- Upper half of a drone's plug-in battery case; it shuts in the cell and charging board for good.
- Datum: middle of the pack's front edge, at the tray's rim; y rearward, heights upward.
- Tray rim: ABS, 1 mm wall, 29 mm wide to y = 65, then an end cap 33 mm wide to y = 73.7 with three 1.1 mm grip beads a side. Sockets at both ends come up to the rim.
- Cell: 25 mm wide, y = 14.7 to 54.7, top at 0.9 mm; it swells with age. Two 0.6 mm wires cross it.
- Charging board: 26 x 11 mm, centred at y = 67, top at -2.8 mm. It rests on ledges and is otherwise loose. Its charge lamp, at x = 6.6, y = 69.4, must be visible from above.
- The bay's roof is at 4.5 mm, with ramps down to 4.2 mm in front.
- Drops of 1.5 m; users mustn't open it.
- 300,000 a year.

Since nobody may open the pack, I weld the lid to the tray ultrasonically. That asks for the same plastic, ABS, and saves screws that a bay this low has no room for. A flat rim would weld badly, as the horn's energy would spread over its whole 0.9 mm. So the rim has an energy director: a ridge 0.3 mm high with a 60° point, along the middle of the wall and left out for 10 mm over each of the two sockets. It melts first and spreads in the joint.

The lid follows the tray's outline and beads and is 4.1 mm high, just under the ramps. With a 0.9 mm wall there are 3.2 - 0.9 = 2.3 mm over the cell for the wires and for swelling. Its end walls close the socket openings from above.

Welding needs the halves in line before the horn comes down. Tongues 1.1 mm thick reach 1.2 mm into the tray, two on each long side and two at each end, with 0.08 mm play. While the lid still stands on its ridge, they reach 0.9 mm.

Four pins of 1.3 mm come down to the charging board near its ends and hold it on its ledges, so it needs no screws. Over the charge lamp stands a tube with a 2 mm hole through the top. It starts 2 mm above the board and keeps the light from spreading in the case. The two rear tongues stand further out than the front ones. At the front ones' x = 6.6 to 9 mm, a slit of only 0.03 to 0.12 mm would be left beside the tube, and no mould steel can be that thin. At x = 8.7 to 10.7 mm on each side there is about 0.8 mm of steel beside tube and pins.

The part in CadQuery (millimetres):

```python
"""Battery lid. The brief's datum lies at y = -22.7, z = 17.8 here."""

import math
import cadquery as cq

WALL = 1.0
RIB = 1.1  # ribs, lips and small plates
DRAFT = 0.7
TAIL_Y = 42
PACK_W, PACK_Y, PACK_Z, PACK_SEAM, LID_WALL = 29, (-22.7, 51), (8.7, 21.9), 17.8, 0.9
CAP_W, CAP_Y, GRIP_D, GRIP_PITCH = 33, TAIL_Y + 0.3, 1.1, 2  # the ribbed end by which the pack is drawn
CHARGER = (26, 11)
CHARGER_Y = PACK_Y[1] - 6.7
CHARGER_Z = 14.2
CHARGER_T = 0.8
CHARGE_LAMP = (6.6, 2.4)
LAMP_HOLE = 2
RIDGE_H, RIDGE_TIP, RIDGE_LEAN, RIDGE_X = 0.3, 0.04, 30, 5  # energy director: height, width of the tip, lean of each side, where it starts beside the sockets
SIDES = (1, -1)


def tan(degrees):
    return math.tan(math.radians(degrees))


def drafted(width, y0, y1, radius, z0, z1, angle):
    """A rounded rectangle extruded up from z0 to z1, leaning in on its way; it has its full size at z0."""
    outline = cq.Sketch().rect(width, y1 - y0).vertices().fillet(radius).reset()
    return cq.Workplane("XY", origin=(0, (y0 + y1) / 2, z0)).placeSketch(outline).extrude(z1 - z0, taper=angle)


def rib(x0, x1, y0, y1, z0, z1, angle=DRAFT):
    """A block that has these sizes at z0 and widens toward z1."""
    dx, dy, high = x1 - x0, y1 - y0, z1 - z0
    lean = high * tan(angle)
    return cq.Workplane("XZ", origin=((x0 + x1) / 2, (y0 + y1) / 2, z0)).wedge(
        dx, high, dy, -lean, -lean, dx + lean, dy + lean, centered=(True, False, True)
    )


def block(x0, x1, y0, y1, z0, z1):
    return cq.Workplane("XY", origin=(x0, y0, z0)).box(x1 - x0, y1 - y0, z1 - z0, centered=False)


def post(x, y, d, z0, z1, angle=DRAFT):
    """A round post or hole of diameter d at z0, leaning in toward z1 (out, if the angle is negative)."""
    high = z1 - z0
    return cq.Workplane(obj=cq.Solid.makeCone(d / 2, d / 2 - high * tan(angle), high, cq.Vector(x, y, z0), cq.Vector(0, 0, 1)))


def pair(shape):
    """A feature of one side, and its mirror image."""
    return shape.mirror("YZ", union=True)


def pack_body(wall, z0, z1, angle=DRAFT):
    """The battery case from z0 up to z1, its outline moved in by the wall at z0."""
    cap = (CAP_Y + PACK_Y[1]) / 2
    body = drafted(PACK_W - 2 * wall, PACK_Y[0] + wall, cap - wall, 2.2 - wall, z0, z1, angle)
    return body.union(drafted(CAP_W - 2 * wall, CAP_Y + wall, PACK_Y[1] - wall, 1.6 - wall, z0, z1, angle))


def weld_ridge():
    """The +x half of the energy director, under the middle of the rim. It is drawn as moulded, and melts in welding."""
    tip = PACK_SEAM - RIDGE_H
    ridge = pack_body((LID_WALL - RIDGE_TIP) / 2, tip, PACK_SEAM, -RIDGE_LEAN).cut(
        pack_body((LID_WALL + RIDGE_TIP) / 2, tip, PACK_SEAM, RIDGE_LEAN)
    )
    return ridge.cut(block(-20, RIDGE_X, *PACK_Y, tip - 1, PACK_SEAM + 1))


top = PACK_Z[1]
part = pack_body(0, PACK_SEAM, top)
for i in (-1, 0, 1):
    part = part.union(pair(post(-CAP_W / 2, (CAP_Y + PACK_Y[1]) / 2 + i * GRIP_PITCH, GRIP_D, PACK_SEAM, top)))
part = part.cut(pack_body(LID_WALL, PACK_SEAM, top - LID_WALL))

# pins that hold the charging board down, tongues that set the lid on the tray
for y in (-3.5, 3.5):
    part = part.union(pair(post(CHARGER[0] / 2 - 1.1, CHARGER_Y + y, 1.3, CHARGER_Z + CHARGER_T, top - 0.5, -DRAFT)))
edge = PACK_W / 2 - WALL - 0.08
for y in (-18.5, 35):
    part = part.union(pair(block(edge - RIB, edge, y - 1.5, y + 1.5, PACK_SEAM - 1.2, PACK_SEAM)))
    part = part.union(pair(rib(edge - RIB, edge + 0.5, y - 1.5, y + 1.5, PACK_SEAM, top - 0.5)))
for end, way, at in zip(PACK_Y, SIDES, ((6.6, 9), (8.7, 10.7))):  # the rear tongues stand clear of the light shaft
    face = end + way * (WALL + 0.08)
    part = part.union(pair(block(*at, *sorted((face, face + way * RIB)), PACK_SEAM - 1.2, PACK_SEAM)))
    part = part.union(pair(rib(*at, *sorted((face - way * 0.5, face + way * RIB)), PACK_SEAM, top - 0.5)))

# light shaft over the charge lamp
x, y = CHARGE_LAMP[0], CHARGER_Y + CHARGE_LAMP[1]
part = part.union(post(x, y, LAMP_HOLE + 2 * WALL, CHARGER_Z + CHARGER_T + 2, top - 0.5, -DRAFT))
part = part.cut(post(x, y, LAMP_HOLE, CHARGER_Z + CHARGER_T + 2, top, -DRAFT))
part = part.union(pair(weld_ridge()))

result = part
```
